- Top cover of an upright laboratory freezer. It closes a compartment with 230 V parts, keeps spills out of it, and comes off for service.
- Datum: centre plane (x), cabinet front (y), top of the side panels' flanges (z).
- It lies on those flanges, which are flat out to x ±369.9, with M4 threads at x ±358, y 120 and 560. Five bearers between them stand at the same height.
- The fascia's back is at y 0 and its top at z 0. The side panels' front flanges end at x ±343.5.
- The upper hinge's plate fills the right front corner from x 268, back to y 78.
- The compartment's rear wall is at y 680. The mains inlet stands 3 mm out of it, with its top at z -6.
- An earth lead must connect to it, at a 6.3 x 0.8 mm steel tab. The tab is a bought part, welded underneath at x 200, y 540.
- Wiped with 70% ethanol; 3,000 a year.

Spills have to run off outside the mains compartment, so the sheet passes over the rear wall and turns down behind it. That lip hangs 1.6 mm clear of the wall and ends at z -5.5, half a millimetre above the inlet's flange. Alone, it would drip onto that flange, which reaches 0.6 mm further out, and so onto the mains connection. A drop that hangs from the lip can also touch the wall, and run down it into the vents and the alarm outlet, which lie between x -182 and -32. So a self-adhesive EPDM strip, 5 x 5 x 370 mm, is stuck on top after coating, along the rear edge just before the bend. It reaches from the left end to the centre plane, and spills run off elsewhere.

The front lip drops 7 mm, 0.6 mm behind the fascia, and hides the sheet's edge. It stops short of the side panels' front flanges.

If the top were cut back with the lip, it would leave a 27 x 4 mm opening for spills in the left corner. There it runs on flat to y 0.6 instead, parted from the lip's bend by a 1 mm slit. Spills could still get in through that slit, the 0.6 mm gap behind the fascia and the 0.5 mm gap round the hinge plate. On assembly a 3 mm bead of neutral silicone closes them. The same silicone plugs the 4 x 4 mm reliefs in the side panels' top corners, which lie open beside the lid's ends. It is cut for service and renewed afterwards.

The lid is 0.8 mm DC01, laser-cut and folded. The bearers hold up its middle, so it needs no ribs. It is 739 mm wide and ends at x ±369.5, just before the side panels' bends begin, so it lies flat.

The right front corner is cut away with 0.5 mm of clearance to the hinge plate, so the lid comes off without touching the door. The cut's inner corner is rounded by 4.5 mm, to follow the plate's 4 mm; a square one would leave a gap of 2.4 mm there, too wide for the bead to close surely. Four 4.8 mm holes take M4 screws, with 0.8 mm to take up folding errors. It is powder coated, except where the earth lead connects.

The model, in CadQuery:

```python
"""Lid. The brief's z 0, the top of the side panels' flanges, is at z = TOP here; x and y are the same."""

import cadquery as cq

SIDES = (-1, 1)
CLEAR = 4.8
HALF = 373.5
DEPTH = 680
ROOF = 1729
TOP = 1777
SKIN_R = 1.5
RELIEF = 4
FLANGE = 30
INNER = HALF - FLANGE - 0.3  # sheets that lie between the side panels' flanges
FLANGE_X = 358  # screws in the side panels' flanges
LID_T, LID_SCREWS = 0.8, [(s * FLANGE_X, y) for s in SIDES for y in (120, DEPTH - 120)]
TOP_HINGE_X = 268
TOP_HINGE_Y = (-47, 78)
TOP_HINGE_R = 4  # corners of the hinge plate


def box(xs, ys, zs):
    """A block between two values on each axis."""
    size = [abs(b - a) for a, b in (xs, ys, zs)]
    return cq.Workplane("XY", origin=(min(xs), min(ys), min(zs))).box(*size, centered=False)


front, rear = 1 - LID_T / 2, DEPTH + 2 + LID_T / 2
outer_r = SKIN_R + LID_T

# lies on the flanges and bearers; its rear lip sheds spills behind the compartment's rear wall
# an EPDM strip, stuck on top along the rear edge, keeps them off the mains inlet
lid = (
    cq.Workplane("YZ", origin=(RELIEF - HALF, 0, 0))
    .moveTo(front, TOP - 7)
    .lineTo(front, TOP + LID_T - outer_r)
    .tangentArcPoint((front + outer_r, TOP + LID_T), relative=False)
    .lineTo(rear - outer_r, TOP + LID_T)
    .tangentArcPoint((rear, TOP + LID_T - outer_r), relative=False)
    .lineTo(rear, TOP - 5.5)
    .lineTo(rear - LID_T, TOP - 5.5)
    .lineTo(rear - LID_T, TOP - SKIN_R)
    .tangentArcPoint((rear - LID_T - SKIN_R, TOP), relative=False)
    .lineTo(front + LID_T + SKIN_R, TOP)
    .tangentArcPoint((front + LID_T, TOP - SKIN_R), relative=False)
    .lineTo(front + LID_T, TOP - 7)
    .close()
    .extrude(2 * (HALF - RELIEF))
    .cut(box((-HALF, 1 - INNER), (0, 4), (ROOF, TOP + 1)))
    .union(box((RELIEF - HALF, -INNER), (front, 4), (TOP, TOP + LID_T)))  # the top runs on flat here, past a slit beside the bend
    .cut(
        box((TOP_HINGE_X - 0.5, HALF), (0, TOP_HINGE_Y[1] + 0.5), (ROOF, TOP + 1))
        .edges("|Z and <X and >Y")
        .fillet(TOP_HINGE_R + 0.5)
    )
)
screws = (
    cq.Workplane("XY", origin=(0, 0, TOP - 8))
    .pushPoints(LID_SCREWS)
    .circle(CLEAR / 2)
    .extrude(16)
)

result = lid.cut(screws)
```
